Spatter and fingers must be kept away from a pinion that stands on the deck of a welding turntable and drives a large gear ring; this part is the upright guard round it. Measured from the pinion's axis and the deck's top, the pinion is 120 mm over its teeth and the plate on its end reaches 58.5 up. The ring's axis lies 354 away. Its teeth reach out to 306 radius, between 7 and 51 up, and above them turns a disc of 315 radius, between 51 and 66 up. Screws that hold the gearbox under the deck have recesses reaching 91.5 from the pinion's axis, and they must come out with the guard in place. A flat 4 mm lid lies on top and must stay below the disc's upper face. The deck's edges are 144 mm away at the nearest. The deck is milled before the guard goes on. 150 a year.

A height of 60 mm leaves 1.5 over the pinion's end plate and brings a 4 mm lid to 64, under the disc's 66. The inside diameter of 190 stays 3.5 mm outside the gearbox screws' recesses, so a key gets in once the lid is off.

Toward the ring the guard must be open. At its full height it stops 63° either side of the line to the ring's axis, where it clears the turning disc by 5 mm. Below the disc, though, ends at 63° would leave 14 mm open beside the ring's teeth, and a finger would reach the place where the teeth meet, 60 mm further in; ISO 13857 asks for 120 behind such a slot. So the arc runs on to 58° either side, with these last 5° only 48 high: they pass 3 mm under the disc and stop 5 mm from the teeth. The widest slot left is then the 7 mm under the ring's teeth; behind that the standard asks for 20, and the teeth meet 55 further in. As the lower ends reach 4 mm in under the disc, the guard slides on from the side.

The form is a 244° arc of 60 x 10 flat bar in S235, rolled the easy way, which needs no tool of its own. A corner 12 deep and 9 long is sawn out of the top of each end. Three 5.5 mm holes run down through the full height, so long M5 screws can hold lid and guard to the deck together. Nothing is welded, and the deck stays clear for milling. The price is deep drilling with 2.25 mm of wall on each side.

The model, in FreeCAD:

```python
"""Pinion fence. z = 0 is at half its height, 30 above the deck's top; x points to the ring's axis."""

import math
import FreeCAD as App
import Part
from FreeCAD import Vector

FENCE_D, FENCE_T, FENCE_H, FENCE_OPEN, FENCE_SCREWS = 210, 10, 60, 63, (90, 180, 270)
FENCE_LOW_OPEN, FENCE_LOW_H = 58, 48  # the ends run on under the disc, and keep fingers from the mesh
CLEAR = {3: 3.4, 4: 4.5, 5: 5.5, 6: 6.6, 8: 9, 10: 11, 12: 13.5, 16: 17.5}
Z = Vector(0, 0, 1)


def polar(r, angle, about=(0, 0)):
    return about[0] + r * math.cos(math.radians(angle)), about[1] + r * math.sin(math.radians(angle))


FENCE_HOLES = [polar((FENCE_D - FENCE_T) / 2, a) for a in FENCE_SCREWS]


def through(shape, points, d):
    holes = [Part.makeCylinder(d / 2, FENCE_H + 2, Vector(x, y, -FENCE_H / 2 - 1)) for x, y in points]
    return shape.cut(holes)


base = Vector(0, 0, -FENCE_H / 2)
fence = Part.makeCylinder(FENCE_D / 2, FENCE_H, base, Z, 360 - 2 * FENCE_LOW_OPEN)
fence.rotate(Vector(0, 0, 0), Z, FENCE_LOW_OPEN)
fence = fence.cut(Part.makeCylinder(FENCE_D / 2 - FENCE_T, FENCE_H + 2, base - Z))

# room for the disc above the lower ends
room = Part.makeCylinder(FENCE_D / 2 + FENCE_T, 2 * (FENCE_H - FENCE_LOW_H),
                         Vector(0, 0, FENCE_LOW_H - FENCE_H / 2), Z, 2 * FENCE_OPEN)
room.rotate(Vector(0, 0, 0), Z, -FENCE_OPEN)
fence = fence.cut(room)
fence = through(fence, FENCE_HOLES, CLEAR[5])

result = fence.removeSplitter()
Part.show(result)
```
